We need the fixed half of a robot's waist stop. It sits on the flat top of a cast-iron base, held by two M8 screws 46 mm apart. Take the midpoint between them as datum, x along the screw line. The waist axis stands at x = −49, y = +138 mm.

A cast-iron dog, a wedge 18 mm wide at its tip with flanks 11° off its centre line, comes round from either side. Its underside is 42 mm above the base, and it reaches 150 mm from the waist axis. Other turning parts sweep out to 131 mm from that axis from 17 mm up, and a ledge passes over everything at 87 mm. A cable guard comes round outside the stop from 24 mm up; to a height of 55 mm it stays at least 162 mm from the axis.

The waist motor can push with 980 N m, and the stop must hold that without lasting bend. In a crash at 150°/s it may be ruined, but the dog may not. 300 a year.

The stop must be strong enough for the motor and weaker than the dog, so it should bend, not crack. S355 plate does that. Cut as one inverted T from 20 mm plate, it has no weld at the root.

The post is 19 mm wide in the direction of the blow and 55 mm high, so it overlaps the dog by 13 mm. Coming one way, the dog lies flat on the post, 136 mm from the axis: 980 N m is 7.2 kN. The overlap's middle is 38.5 mm above the foot: 7,200 × 38.5 / (20 × 19² / 6) = 230 MPa, under the 345 MPa yield of plate this thick. From the other side it catches an edge at a slant, which sees about 320 MPa, still under yield. This side sets the width: at 16 mm the edge would see about 420 MPa, 22% over yield, and the post would keep a slight bend. A crash folds the post.

The 10 mm foot has a 9 mm hole on each side. Pushed flat, the far screw sees about 6 kN on its 57 mm lever. The slanting push also tips the 20 mm deep foot outward, and brings one screw to about 16 kN, close to an M8's preload. In a crash from that side the 19 mm post folds only at about 15.6 kN, just over twice the motor's push, which puts about 34 kN on that screw. An M8 of class 8.8 breaks at 29 kN, and the stop would tear off: both screws must be class 12.9, which yields at 40 kN.

CAD program (build123d, mm):

```python
"""Stop bracket. Here y runs up from the base and z away from the waist axis; z = 0 is the face toward that axis, 10 mm from the screw line."""

import math
from typing import NamedTuple
from build123d import *

class Holes(NamedTuple):
    """Holes entered from one side at one level. kind: drilled, reamed, tapped, tapped through, milled or bored."""
    side: str
    level: float
    at: list
    d: float
    depth: float
    kind: str = "drilled"


class Pocket(NamedTuple):
    """What a cutter clears inside an outline, from one side, between two levels. kind: pocket, face if it is open all round, or groove if it only follows the outline."""
    side: str
    top: float
    floor: float
    outline: list
    kind: str = "pocket"


LEAD_IN = 0.8
PITCH = {3: 0.5, 4: 0.7, 5: 0.8, 6: 1, 8: 1.25, 10: 1.5, 12: 1.75, 16: 2}
CLEAR = {3: 3.4, 4: 4.5, 5: 5.5, 6: 6.6, 8: 9, 10: 11, 16: 18}
GROOVE = 2.5
STOP_AT, STOP_THICKNESS, STOP_FOOT = (49, -138), 20, 10
STOP = [(-34, 0), (34, 0), (34, STOP_FOOT, 1), (9.5, STOP_FOOT, 4), (9.5, 55, 3), (-9.5, 55, 3), (-9.5, STOP_FOOT, 4), (-34, STOP_FOOT, 1)]
STOP_SCREWS = [(STOP_AT[0] + x, STOP_AT[1]) for x in (-23, 23)]
WAYS = {"+X": (1, 0, 0), "-X": (-1, 0, 0), "+Y": (0, 1, 0), "-Y": (0, -1, 0), "+Z": (0, 0, 1), "-Z": (0, 0, -1)}


def point(side, level, at=(0, 0)):
    """The point at that level along the side's axis; at gives the other two coordinates in the order x, y, z."""
    axis = "XYZ".index(side[-1])
    return Vector(*at[:axis], level, *at[axis:])


def seat(side, level, at=(0, 0), turn=0):
    """A place whose z points out of that side."""
    return Plane(point(side, level, at), (0, 1, 0) if side[1] == "X" else (1, 0, 0), WAYS[side]).location * Rot(0, 0, turn)


def across(axis, level):
    return {"X": Plane.YZ.offset(level), "Y": Plane.XZ.offset(-level), "Z": Plane.XY.offset(level)}[axis]


def rounded(corners):
    """A face from corners (a, b) or (a, b, radius)."""
    turns = sum(p[0] * q[1] - q[0] * p[1] for p, q in zip(corners, [*corners[1:], corners[0]]))
    corners = list(corners if turns > 0 else reversed(corners))
    edges, ends = [], []
    for before, here, after in zip([corners[-1], *corners], corners, [*corners[1:], corners[0]]):
        corner, radius = Vector(here[:2]), here[2] if len(here) > 2 else 0
        back, on = (Vector(before[:2]) - corner).normalized(), (Vector(after[:2]) - corner).normalized()
        half = math.radians(back.get_angle(on)) / 2
        reach = radius / math.tan(half)
        ends.append((corner + back * reach, corner + on * reach))
        if radius:
            edges.append(Edge.make_three_point_arc(ends[-1][0], corner + (back + on).normalized() * (radius / math.sin(half) - radius), ends[-1][1]))
    edges += [Edge.make_line(a[1], b[0]) for a, b in zip(ends, [*ends[1:], ends[0]]) if (a[1] - b[0]).length > 1e-6]
    face = Face(Wire(edges))
    return face if face.normal_at().Z > 0 else -face


def prism(shape, axis, start, end, taper=0, mode=Mode.ADD):
    """Extrudes a face or a list of corners along an axis, from one level to another."""
    face = across(axis, start) * (rounded(shape) if isinstance(shape, list) else shape)
    way = Vector(WAYS["+" + axis]) * math.copysign(1, end - start)
    faces = [f if f.normal_at().dot(way) > 0 else -f for f in face.faces()]
    return extrude(faces, amount=abs(end - start), taper=taper, mode=mode)


def spun(corners, mode=Mode.ADD):
    """Revolves corners (r, z) about z."""
    return revolve(Plane.XZ * rounded(corners), Axis.Z, mode=mode)


def band(face, width):
    return Face(face.outer_wire().offset_2d(width / 2), [face.outer_wire().offset_2d(-width / 2)])


def hole_shape(holes):
    """One hole, its mouth on z = 0: a tap's hole goes on at the core size, a bored seat has a lead-in."""
    r, depth = holes.d / 2, holes.depth
    corners = [(0, 0), (r, 0), (r, -depth), (0, -depth)]
    if holes.kind == "tapped":
        core, below = r - PITCH[holes.d] / 2, depth + 2 * PITCH[holes.d]
        corners[3:] = [(core, -depth), (core, -below), (0, -below)]
    if holes.kind == "bored":
        corners[1:2] = [(r + LEAD_IN, 0), (r, -LEAD_IN)]
    with BuildPart() as hole:
        spun(corners)
    return hole.part


def machine(cuts):
    """Takes faces, pockets and holes out of the part that is being built."""
    for cut in cuts:
        if isinstance(cut, Pocket):
            prism(band(cut.outline, GROOVE) if cut.kind == "groove" else cut.outline, cut.side[1], cut.top, cut.floor, mode=Mode.SUBTRACT)
        else:
            hole = hole_shape(cut)
            add([seat(cut.side, cut.level, at) * hole for at in cut.at], mode=Mode.SUBTRACT)


STOP_BRACKET_CUTS = [Holes("+Y", STOP_FOOT, [(x - STOP_AT[0], STOP_THICKNESS / 2) for x, _ in STOP_SCREWS], CLEAR[8], STOP_FOOT)]

# one thickness of plate for foot and post
with BuildPart() as bracket:
    prism(STOP, "Z", 0, STOP_THICKNESS)
    machine(STOP_BRACKET_CUTS)

result = bracket.part
```
